Twice in a toy's drive, motion turns a right angle at 2.5:1. The same driven gear is wanted in both places, so 300,000 are needed a year.

Heights are from the gear's back face.
- Driver: a pinion of 8 teeth, module 0.5, tip diameter 5.15 mm. Its axis crosses this gear's axis at right angles, 4 mm up. Its teeth reach inward to 2.9 mm from this gear's axis in one place and 4.4 mm in the other, and outward past 6 mm in both.
- Shaft: 2 mm steel, knurled, passing right through; it turns with the gear.
- In one place the back runs against a fixed plastic rib, which takes the push from the teeth.
- Room: 6 mm radius; 4.4 mm height near the shaft.
- Torque: 15 mN m at most.
- Greased, with some floor dust.

With 8 teeth driving at 2.5:1, this gear needs 20. Bevel gears would have to be set exactly along both shafts; teeth standing on a flat face let the pinion sit anywhere along its own shaft.

It is injection moulded in acetal, which slides well on the rib behind it. The mould opens along the axis, and the teeth taper from 0.92 mm at the foot to 0.16 mm at the tip, so they release freely.

The teeth stand between radii of 4.6 and 5.8 mm. At 15 mN m and a mean radius of 5.2 mm they carry 2.9 N. They end 2.35 mm up, clear of the pinion's root. The disc is 1.25 mm thick, because the pinion's tips pass 1.43 mm above the back.

A 4 mm hub, which ends 3.8 mm up, lengthens the grip on the shaft to 3.55 mm beyond the lead-in, and stays inside the pinion's 2.9 mm. The bore is 1.95 mm for the press fit, with a lead-in at the back.

The model, in CadQuery:

```python
"""Crown gear."""

from math import radians, tan
import cadquery as cq

PIN_DRAFT = 0.6
LEAD_IN = 0.25
THIN_D = 2
GRIP = 0.05
CROWN_T = 20
CROWN_HIGH = 2.35
CROWN_RING = (4.6, 5.8)
CROWN_HUB = 3.8


def hub_radius(z):
    """The radius of the drafted hub, 4 across at z = 1."""
    return 2 - (z - 1) * tan(radians(PIN_DRAFT))


def face_teeth(count, ring, root, tip, wide, land):
    """Radial teeth that stand on a face, from z = root to z = tip."""
    tooth = (
        cq.Workplane("YZ", origin=(ring[0], 0, 0))
        .polyline([(-wide / 2, root), (wide / 2, root), (land / 2, tip), (-land / 2, tip)])
        .close()
        .extrude(ring[1] - ring[0])
    )
    return [tooth.rotate((0, 0, 0), (0, 0, 1), 360 * k / count) for k in range(count)]


rim = CROWN_RING[1] + 0.05
bore = (THIN_D - GRIP) / 2

# Disc, hub and bore with its lead-in
crown = (
    cq.Workplane("XZ")
    .polyline([
        (bore + LEAD_IN, 0),
        (rim, 0),
        (rim, 1.25),
        (hub_radius(1.25), 1.25),
        (hub_radius(CROWN_HUB), CROWN_HUB),
        (bore, CROWN_HUB),
        (bore, LEAD_IN),
    ])
    .close()
    .revolve(360, (0, 0), (0, 1))
)

for tooth in face_teeth(CROWN_T, CROWN_RING, 1.2, CROWN_HIGH, 0.92, 0.16):
    crown = crown.union(tooth)

result = crown
```
